The cruise motor of a drone sits on a carbon tube that the crew pull off for transport. This part joins the tube to the wing's centre. 300 a year.

Distances are along the tube's axis from its rear end, forward positive.
- Tube: 50 mm outside, 48 mm bore, with 6.1 mm holes at top and bottom at +26 mm. A sprung double button inside the joint snaps out through them.
- Wing: two 3 mm bulkheads with 36.1 mm bores, front faces at -48 and -76 mm. The wing's skin ends at -2.5 mm.
- A round connector, 44.4 mm across and 14 mm long, must sit where fingers reach it with the tube off. Its leads run back into the wing.
- The nose drive weighs 0.8 kg, centred at +280 mm, and sees 3 g at landing. Thrust is about 60 N forward and motor torque 2.6 N m.
- Outdoor use, in rain, with frequent mating.

Everything here is round and on one axis, so I turn it from 6061-T6 aluminium and then cross-drill it. Black anodising protects it from weather.

The front seat is 47.9 mm across, a 0.1 mm sliding fit in the tube, and 48 mm long. A 50 mm collar stops the tube. The rear shank is 36 mm, to be bonded in both bulkheads, and ends 3 mm behind the second.

At 3 g the drive weighs 23.5 N and acts 328 mm ahead of the front bulkhead, giving 7.7 N m. The shank's 1.5 mm wall has a section modulus of 1,346 mm³, so it sees under 6 MPa. A 4.25 mm web joins the two diameters.

The front bore is 44.5 mm. It takes the connector flush with the tip, and the 33 mm bore behind passes the leads. Two 6.1 mm holes take the button, which carries thrust and torque. A long chamfer at the tip helps the tube on.

The part in build123d (millimetres):

```python
"""Nose spigot. z runs forward along the nose tube's axis, with the tube's rear end at z = 32, and y runs down."""

from build123d import *

SEAM = 0.25  # gap at the end of a shell
LEAD_IN = 0.5
BODY_FRONT = 29.5
NOSE_TUBE_D = 50
NOSE_TUBE_Y = (32, 318)
TUBE_WALL = 1
NOSE_SHANK_D, NOSE_SPIGOT_Y, SPRING_PIN_Y, SPRING_PIN_D = 36, (-50, 80), 58, 6
SUBTRACT = Mode.SUBTRACT


def peg(d, a, b, mode=Mode.ADD):
    """A cylinder from a to b, on the piece being built."""
    way = Vector(b) - Vector(a)
    add(Solid.make_cylinder(d / 2, way.length, Plane(a, z_dir=way)), mode=mode)


def hole(d, a, b):
    peg(d, a, b, SUBTRACT)


def turned(profile):
    """A piece turned about z from its half section (radius, z)."""
    with BuildPart() as piece:
        with BuildSketch(Plane.XZ):
            Polygon(*profile, align=None)
        revolve(axis=Axis.Z)
    return piece.part


(rear, tip), face, seat = NOSE_SPIGOT_Y, NOSE_TUBE_Y[0], NOSE_TUBE_D / 2 - TUBE_WALL - 0.05
shank, flange = NOSE_SHANK_D / 2, BODY_FRONT + SEAM
with BuildPart() as spigot:
    add(turned([(shank - 1.5, rear), (shank - LEAD_IN, rear), (shank, rear + LEAD_IN), (shank, flange), (NOSE_TUBE_D / 2, flange), (NOSE_TUBE_D / 2, face), (seat, face),
                (seat, tip - 1.5), (seat - 0.8, tip), (seat - 1.7, tip), (seat - 1.7, face + 2), (shank - 1.5, face + 2)]))
    hole(SPRING_PIN_D + 0.1, (0, -30, SPRING_PIN_Y), (0, 30, SPRING_PIN_Y))

result = spigot.part
```
